A satellite receiver has to stand high above a drone's main circuit board, away from its electrical noise. This is its stand. Coordinates count from the board's top, at the middle of the stand.

- The board has M3 threaded supports at x = ±29, y = ±19.5. Screws are driven from straight above, with the receiver already mounted.
- The receiver is 34 mm square, weighs 19 g and is 15 mm tall. Its 2.7 mm holes are at x = ±14, y = 0.
- The lid's roof is 69.4 mm above the board; leave at least 2 mm below it.
- Another module, 30 mm square and 12.6 mm high, is soldered to the board in the middle and must stay clear.
- Rotor vibration; allow for 10 g.
- No metal near the receiver's antenna beyond its fastenings.
- 100 a year.

The roof sets the height: 69.4 less 15 for the receiver and a little over 2 of air leaves 52 mm. At 10 g the receiver pulls with only 2 N, so the stand can be thin. It is printed from nylon powder, which keeps metal away from the antenna and makes the open shape in one piece.

Two arches, 10 mm wide and 3 mm thick, straddle the soldered module. Their feet end 24 mm from the middle, 9 mm clear of it. The arches lean inward above z = 25 to a platform of 38 x 48 mm, which is narrower than the screw pattern. So a driver passes beside it, through 6.6 mm holes in the arches' shoulders, down to feet 4 mm thick.

There are two platforms, each 3 mm thick and pierced by four 13 mm holes to save weight; in the lower one the arches fill the outer 3.5 mm of each hole. Six small posts join them. Two bosses between them hold melted-in M2.5 inserts for the receiver.

The model, in CadQuery:

```python
"""Tower."""

import cadquery as cq

M3_CLEAR = 3.4
INSERT_ROOM = 6
M25_INSERT = 3.5
TOWER_W = 76
TOWER_H = 52
TOWER_FOOT = 4
TOWER_WALL, TOWER_ARCH_W, TOWER_KNEE, TOWER_TOE = 3, 10, 25, 24
TOWER_DECK, TOWER_DECK_Z, TOWER_HOLE, TOWER_HOLE_PITCH, TOWER_POST_PITCH = (38, 48), 37, 13, (17, 23), (16, 42)
TOWER_FEET = [(x, y) for x in (-29, 29) for y in (-19.5, 19.5)]
RECEIVER_SCREWS = [(-14, 0), (14, 0)]


def both_ways(half):
    """Corners on the +x side, followed by their mirror images."""
    return half + [(-x, z) for x, z in reversed(half)]


def knees(body, z):
    """The edges along y at height z."""
    return body.edges("|Y").filter(lambda e: abs(e.Center().z - z) < 0.01)


side, deck, edge = TOWER_W / 2, TOWER_DECK_Z, TOWER_DECK[0] / 2
outer_knee = TOWER_KNEE + TOWER_WALL / 2

arch = (
    cq.Workplane("XZ")
    .polyline(both_ways([(edge, deck), (side - TOWER_WALL, TOWER_KNEE), (side - TOWER_WALL, TOWER_FOOT), (TOWER_TOE, TOWER_FOOT), (TOWER_TOE, 0),
                         (side, 0), (side, outer_knee), (edge + 1, deck + TOWER_WALL)]))
    .close()
    .extrude(TOWER_ARCH_W / 2, both=True)
)
arch = knees(arch, outer_knee).fillet(8)
arch = knees(arch, TOWER_KNEE).fillet(5)

pierced_deck = (
    cq.Workplane("XY")
    .box(*TOWER_DECK, TOWER_WALL, centered=(True, True, False))
    .edges("|Z").fillet(4)
    .faces(">Z").workplane(origin=(0, 0, 0))
    .rarray(*TOWER_HOLE_PITCH, 2, 2)
    .hole(TOWER_HOLE)
)

tower = cq.Workplane("XY")
for y in sorted({y for _, y in TOWER_FEET}):  # two arches
    tower = tower.union(arch.translate((0, y, 0)))
for z in (deck, TOWER_H - TOWER_WALL):  # two pierced decks
    tower = tower.union(pierced_deck.translate((0, 0, z)))

posts = cq.Workplane("XY", origin=(0, 0, deck)).rarray(*TOWER_POST_PITCH, 3, 2).circle(2.2).extrude(TOWER_H - deck)
receivers = cq.Workplane("XY", origin=(0, 0, deck)).pushPoints(RECEIVER_SCREWS).circle(3.5).extrude(TOWER_H - deck)
inserts = cq.Workplane("XY", origin=(0, 0, TOWER_H)).pushPoints(RECEIVER_SCREWS).circle(M25_INSERT / 2).extrude(-INSERT_ROOM)
tower = tower.union(posts).union(receivers).cut(inserts)

foot_holes = cq.Workplane("XY").pushPoints(TOWER_FEET).circle(M3_CLEAR / 2).extrude(TOWER_FOOT)
head_room = cq.Workplane("XY", origin=(0, 0, TOWER_FOOT)).pushPoints(TOWER_FEET).circle(3.3).extrude(TOWER_H)
tower = tower.cut(foot_holes).cut(head_room)

result = tower
```
